Inside the door of a furnace tube, a sheet must throw heat back, keep a 280 × 190 × 9.5 mm fibre pad against the door's skin, and give the door's catch magnet something to hold. Measured from the tube's axis, the 12 mm magnet touches it 135 mm toward the opening edge, and a door-knob screw with a 9.5 mm head is fitted through it at 80 mm on the same side. Three pressed-in studs of 7.1 mm stand on a 50 mm radius, one straight below the axis, and carry springs that push the door open with up to 14 N, 162 mm from the hinge; the door is 307 × 237 mm inside, the sheet's hot face lies 10.5 mm from its skin, and 80 are needed a year.

The magnet decides the material: 304 would hardly attract it, while 430 is magnetic and also stands the heat. The springs need 14 × 162 / 297 = 7.6 N of pull at the magnet, which bears directly on the sheet.

The reflector is 1 mm sheet, laser cut, folded, welded into the door and polished to reflect. It is 292 mm long, so the magnet's edge at 141 mm still lands 5 mm inside its end. Its long edges are folded 10.5 mm toward the door's skin. These two flanges set the distance, stiffen the sheet and enclose the pad: 9.5 mm of fibre plus 1 mm of steel fills the depth, and 198 mm between the flanges takes its 190 mm.

A 12 mm hole lets the knob's screw and its key pass after the sheet is welded in. The three 7.1 mm holes take the studs.

The model, in CadQuery:

```python
"""Reflector. Its origin lies on the tube's axis, on the hot face; x points down, y toward the hinge and z toward the door's skin."""

import math
import cadquery as cq

SKIN = 1.5
DOOR_DEPTH = 20
KNOB_X = -80
MAGNET_H = 8
REFLECTOR = (292, 200)
REFLECTOR_T = 1
CAP_STUD = (7.1, 30)
CAP_STUD_R = 50
CAP_STUDS = [(CAP_STUD_R * math.sin(math.radians(a)), -CAP_STUD_R * math.cos(math.radians(a))) for a in (0, 120, 240)]


def channel(w, length, t, depth):
    """A sheet w wide along x, its face at z = 0 and the edges along y folded up."""
    inside = (
        cq.Workplane("XY", origin=(0, 0, t))
        .box(w - 2 * t, length, depth - t, centered=(True, True, False))
        .edges("|Y and <Z")
        .fillet(t)
    )
    return (
        cq.Workplane("XY")
        .box(w, length, depth, centered=(True, True, False))
        .edges("|Y and <Z")
        .fillet(2 * t)
        .cut(inside)
    )


def make_reflector():
    return (
        channel(REFLECTOR[1], REFLECTOR[0], REFLECTOR_T, DOOR_DEPTH - SKIN - MAGNET_H)
        .pushPoints([(0, KNOB_X)])
        .circle(12 / 2)
        .cutBlind(REFLECTOR_T)
        .pushPoints([(-z, x) for x, z in CAP_STUDS])
        .circle(CAP_STUD[0] / 2)
        .cutBlind(REFLECTOR_T)
    )


result = make_reflector()
```
